A robot's turntable carries a stop blade on its underside, which ends a runaway turn against buffers. This part joins the blade to the turntable.

- Datum: the turning axis and the turntable's flat underside. x runs outward along the blade, y across it.
- The turntable is 25 mm thick and can be tapped for M16.
- The blade is 25 mm thick, centred on y = 0, and its upper edge runs from x = 90 to 205. Two 25 mm ribs at x = 180 reach to y = ±72.5. Blade and ribs are welded on from below.
- Ring gear teeth surround the part at 221 mm radius and move relative to it.
- Stop force: 90 kN along y, either way, at x = 268 and up to 151 mm below the turntable.
- 150 a year, in a dusty hall.

The stop force tries to roll the blade sideways with 90 kN × 0.151 m = 13.6 kN·m, so the screws belong far apart across it. I place four M16 at y = ±100, x = 100 and 160, in a foot 250 mm wide. Tilting about the foot's edge, the two screws on the pulled side take about 30 kN each.

These screws stand 27.5 mm beyond the ribs' ends. There the plate is 128 mm wide and 25 mm thick, and 60 kN × 27.5 mm bends it to about 123 MPa. The pressed side is worse: there the same 60 kN bears on the foot's edge, 52.5 mm beyond the rib's end, and bends the plate to about 236 MPa. S355 yields at 345 MPa in this thickness, which leaves a margin for the uneven load of an impact.

The stop force also pushes the foot along the turntable, and as it acts 138 mm outside the screws' middle, it twists it with 12.4 kN·m. Together that puts up to 42 kN across one screw. Friction can't hold this, so the foot slips until the screws bear in their holes. Their threads are then sheared at about 268 MPa; class 8.8 stands some 480 MPa, so the screws hold, even with the 30 kN pull. After such a stop they must be replaced.

The outer edge is an arc of 217 mm radius, 4 mm inside the gear teeth. A straight edge would either touch them or give away width at the screws. The inner edge lies at x = 76, ahead of the blade. The outline is laser-cut, and the 17.5 mm holes are drilled in a jig after welding, so that they still match the turntable.

The model, in CadQuery:

```python
"""Dog foot."""

import cadquery as cq

CLEAR = {3: 3.4, 4: 4.5, 5: 5.5, 6: 6.6, 8: 9, 10: 11, 12: 13.5, 16: 17.5}


def grid(us, vs):
    return [(u, v) for u in us for v in vs]


def both(a, middle=0):
    return (middle - a, middle + a)


DOG_TIP = 293
DOG_FOOT_R, DOG_FOOT_W, DOG_FOOT_T, DOG_BOLTS = (76, 217), 250, 25, grid((-160, -100), both(100))


def make_dog_foot():
    """Its round edge runs inside the slewing ring's teeth. Here outward is -x, and z = 0 is the lower face, 25 below the turntable."""
    inner, outer = DOG_FOOT_R
    disc = cq.Workplane("XY").circle(outer).extrude(DOG_FOOT_T)
    bolts = cq.Workplane("XY").pushPoints(DOG_BOLTS).circle(CLEAR[16] / 2).extrude(DOG_FOOT_T)
    return (
        cq.Workplane("XY")
        .center(-(DOG_TIP + inner) / 2, 0)
        .rect(DOG_TIP - inner, DOG_FOOT_W)
        .extrude(DOG_FOOT_T)
        .edges("|Z")
        .fillet(10)
        .intersect(disc)
        .cut(bolts)
    )


result = make_dog_foot()
```
